A slow outdoor vehicle has a rigid steel bumper bar at each end. We want a soft facing on it, so that it doesn't scratch doors and walls when it touches them.

The bar's front face is flat, painted, 30 mm high and 480 mm long, with its long edges rounded by 2 mm, and the datum is the middle of that face. The facing covers the full length and must not overhang the face above or below. The vehicle can push with up to 1,260 N, against a flat wall or a narrow post. It does not have to absorb a crash at speed.

Sun, rain and ozone act on it all year. Two per vehicle make 600 a year.

The section is the same all along, so I extrude it and cut it to length, at 45° at both ends. EPDM is the rubber for this place, as it stands sun and ozone.

The strip is 20 mm high, which leaves room above and below on the 30 mm face, and 5 mm thick. A solid 5 mm strip would be stiff at first touch. I therefore leave a flat chamber inside, 2 mm deep and 15 high, behind a 1.5 mm front skin. A light touch in the middle of the skin flattens the chamber there. A flat wall also bears on the rubber above and below the chamber, which is 2.5 mm thick but narrows to 0.5 mm at the front, where the edges are bevelled. There 1,260 N on 2 × 0.5 × 470 = 470 mm² is 2.7 MPa, as the sloped ends shorten the front; behind the bevel, on 2 × 2.5 × 474 = 2,370 mm², it is 0.53 MPa. With a modulus of about 5 MPa, the bevelled 2 mm gives by about 0.4 mm and the 3 mm behind it by 0.3 mm, so the 2 mm chamber stays open. A post 20 mm wide puts the same push on 100 mm² at most, or 12.6 MPa; that closes the chamber and then rests on 3 mm of solid rubber.

The back is flat over its whole height, to give the adhesive 20 × 480 mm of area, so the bar needs no holes for it. The long front edges are bevelled by 2 mm, so that a corner passing up or down slides off instead of peeling the strip. At a square end, a corner passing sideways would meet a 5 mm step and could peel the strip. Both ends are therefore cut at 45°, which leaves the back 480 mm long and takes 5 mm off the front at each end. The chamber is open in these slopes, but the edge of a door, wall or post is taller than its 15 mm and slides on the rubber above and below it.

CAD program (build123d, mm):

```python
"""Bumper strip. The origin is the middle of its back, which sits 2 mm above the middle of the bar's face; x points forward and z up."""

from build123d import *

BAR_Y = 240
STRIP_D = 5
STRIP_H = 20
STRIP_WALL = 1.5


def prism(plane, outline, amount, mode=Mode.ADD, both=False, radius=0):
    """Extrudes a polygon into the part that is being built."""
    with BuildSketch(plane) as face:
        Polygon(*outline, align=None)
        if radius:
            fillet(face.vertices(), radius)
    extrude(face.sketch, amount, dir=plane.z_dir, both=both, mode=mode)


SIDE = Plane((0, 0, 0), (1, 0, 0), (0, -1, 0))  # sketches in x and z
STRIP_OUTLINE = [(0, -STRIP_H / 2), (STRIP_D - 2, -STRIP_H / 2), (STRIP_D, 2 - STRIP_H / 2), (STRIP_D, STRIP_H / 2 - 2), (STRIP_D - 2, STRIP_H / 2), (0, STRIP_H / 2)]
STRIP_VOID = [(u, v * (STRIP_H / 2 - 2.5)) for u, v in ((STRIP_WALL, -1), (STRIP_D - STRIP_WALL, -1), (STRIP_D - STRIP_WALL, 1), (STRIP_WALL, 1))]

with BuildPart() as strip:
    prism(SIDE, STRIP_OUTLINE, BAR_Y, both=True)
    prism(SIDE, STRIP_VOID, BAR_Y, Mode.SUBTRACT, both=True)
    for way in (-1, 1):  # the ends slope at 45 degrees, from the full length at the back
        prism(Plane.XY, [(-1, way * (BAR_Y + 1)), (STRIP_D + 1, way * (BAR_Y - STRIP_D - 1)), (STRIP_D + 1, way * (BAR_Y + 1))], STRIP_H, Mode.SUBTRACT, both=True)

result = strip.part
```
